- Body of a servo motor: holds the stator and joins the two end shields, 84.2 mm apart. Datum: front end.
- Stator: 54.96 across, from 14.9 to 70.2, bonded in from the front.
- Front spigot 54.97 x 4 with a 55 x 1 O-ring; rear spigot 53.97 x 2.8 with a 54 x 1 O-ring.
- M3 screws at (17, 27) and its quarter turns, both ends; at (-16.4, 26.5) and its quarter turns, rear only. They reach in up to 7.5.
- On the top flat: wire opening 14 x 3.4 at 79.5; two M2.5 screws at 72.2, 8.3 either side; M3 earth screw at 66, 7.1 aside; 2 mm stator pin at 66.
- 60 across flats, like the shields. Four M5 bolts with 8.5 heads stand on a 70 circle at 45°.
- Passes 3.82 N m and about 55 W of heat to the front shield.
- 100,000 a year.

The section is the same from end to end, so it is extruded in 6063-T6, sawn and bored. A casting would need draft: 1° over 84.2 mm is 1.5 mm, most of the wall over the stator.

Four flats 40 wide carry the screws. Between them the corners are relieved to R29.5, which lets the M5 heads past with 0.5 mm to the flats' sides. The wall is 2.5 mm over the stator at the flats and 2.0 mm at the reliefs.

The bore steps from 55 to 54 at 70.2. That shoulder stops the stator, and a shallow undercut in front of it clears the boring tool's nose. The pin's hole keys the stator against torque.

Each end has an O-ring groove 0.8 deep, which squeezes the 1 mm cord by a fifth. The M3 threads run 9 deep, past the longest screw. Window, earth, pin and cap holes all enter from the top flat, in one direction.

The part in CadQuery (millimetres):

```python
"""Housing, built from its front end along Z, with the top flat toward Y.

Sizes named ..._FRONT, ..._REAR and ..._AT are distances behind the motor's mounting face, which lies 8.5 ahead of the housing's front end.
"""

import math
import cadquery as cq

FRAME = 60
FLAT, RELIEF_R, EDGE_R, ROOT_R = 40, 29.5, 2, 1.5  # four flats; the corners are relieved for the mounting bolts
HOUSING_FRONT = 8.5
HOUSING_REAR = 92.7
TIE = (17, 27)  # screws of both end shields, one beside each corner
COVER_TIE = (-16.4, 26.5)  # the cover's screws, on the other side of each corner
DOWEL_D = 2
SHEET = 0.35
SHEETS = 158
STACK_FRONT = 23.4
STACK = SHEET * SHEETS  # every stack is pressed, gauged and made up to this height within half a sheet
STACK_REAR = STACK_FRONT + STACK
STATOR_SEAT = 55
STATOR_PIN_AT = 74.5
BOBBIN_END = 4.4
POST_H = 1.4
BOARD_T = 1.6
RING_AT = STACK_REAR + BOBBIN_END + POST_H
TERMINAL_H = 1.9
WIRE_AT = RING_AT + BOARD_T + TERMINAL_H
STEP_CHAMFER = 0.3
HOUSING_L = HOUSING_REAR - HOUSING_FRONT
REAR_BORE_D = 54
TIE_THREAD, TIE_DRILL = 9, 11
SEAT_UNDERCUT = 0.1  # clears the boring tool's nose at the stator's shoulder
JOINT_GROOVE_W = 1.2
JOINT_GROOVE_DEPTH = 0.8
WINDOW_W, WINDOW_L = 14, 3.4  # way of the phase wires
EARTH_AT = 74.5
EARTH_Y = 7.1
CAP_AT = 80.7
CAP_SCREW_Y = 8.3


def pinwheel(x, y):
    """A point and its three copies, each a quarter turn further."""
    return [(x, y), (-y, x), (-x, -y), (y, -x)]


CAP_SCREWS = [(0, CAP_SCREW_Y), (0, -CAP_SCREW_Y)]


def turned(points):
    """A round piece, from the (radius, z) points of its half section."""
    return cq.Workplane("XZ").polyline(points).close().revolve(360, (0, 0, 0), (0, 1, 0))


def from_axis(edge):
    """Distance of an upright edge from the Z axis."""
    return math.hypot(edge.Center().x, edge.Center().y)


def blind_hole(d, depth, thread, thread_depth, point=140):
    """A blind hole that runs to -Z; its thread is drawn at the major diameter."""
    tip = d / 2 / math.tan(math.radians(point / 2))
    return turned([(0, 0), (thread / 2, 0), (thread / 2, -thread_depth), (d / 2, -thread_depth),
                   (d / 2, -depth), (0, -depth - tip)])


def housing_mouth(bore, end, inward):
    """An O-ring's groove and a lead-in at one end of the housing, from that end inward."""
    r, floor = bore / 2, end + inward * JOINT_GROOVE_DEPTH
    return [(r + JOINT_GROOVE_W, end), (r + JOINT_GROOVE_W, floor), (r + STEP_CHAMFER, floor), (r, floor + inward * STEP_CHAMFER)]


STATOR_SHOULDER = STACK_REAR - HOUSING_FRONT
HOUSING_BORE = [*housing_mouth(STATOR_SEAT, 0, 1), (STATOR_SEAT / 2, STATOR_SHOULDER - 2), (STATOR_SEAT / 2 + SEAT_UNDERCUT, STATOR_SHOULDER - 1),
                (STATOR_SEAT / 2 + SEAT_UNDERCUT, STATOR_SHOULDER), (REAR_BORE_D / 2, STATOR_SHOULDER)]
REAR_MOUTH = housing_mouth(REAR_BORE_D, HOUSING_L, -1)

housing = (
    cq.Workplane("XY")
    .rect(FRAME, FLAT)
    .extrude(HOUSING_L)
    .union(cq.Workplane("XY").rect(FLAT, FRAME).extrude(HOUSING_L))
    .union(cq.Workplane("XY").circle(RELIEF_R).extrude(HOUSING_L))
)
housing = housing.edges("|Z").filter(lambda e: from_axis(e) > RELIEF_R + 1).fillet(EDGE_R)
housing = housing.edges("|Z").filter(lambda e: from_axis(e) < RELIEF_R + 0.1).fillet(ROOT_R)
housing = housing.cut(turned([(0, 0), *HOUSING_BORE, *REAR_MOUTH[::-1], (0, HOUSING_L)]))

tie_hole = blind_hole(2.5, TIE_DRILL, 3, TIE_THREAD)
front_tie_hole = tie_hole.rotate((0, 0, 0), (1, 0, 0), 180)
for x, y in pinwheel(*TIE):
    housing = housing.cut(front_tie_hole.translate((x, y, 0)))
for x, y in pinwheel(*TIE) + pinwheel(*COVER_TIE):
    housing = housing.cut(tie_hole.translate((x, y, HOUSING_L)))

# X runs to the rear, from the motor's mounting face
top = cq.Workplane(cq.Plane(origin=(0, FRAME / 2, -HOUSING_FRONT), xDir=(0, 0, 1), normal=(0, 1, 0)))
# under the power cap: wire window, earth screw, stator pin and cap screws
housing = (
    housing.copyWorkplane(top)
    .pushPoints([(WIRE_AT, 0)])
    .slot2D(WINDOW_W, WINDOW_L, 90)
    .pushPoints([(EARTH_AT, EARTH_Y)])
    .circle(3 / 2)
    .pushPoints([(STATOR_PIN_AT, 0)])
    .circle(DOWEL_D / 2)
    .pushPoints([(CAP_AT + x, y) for x, y in CAP_SCREWS])
    .circle(2.5 / 2)
    .cutBlind(-8)
)

result = housing
```
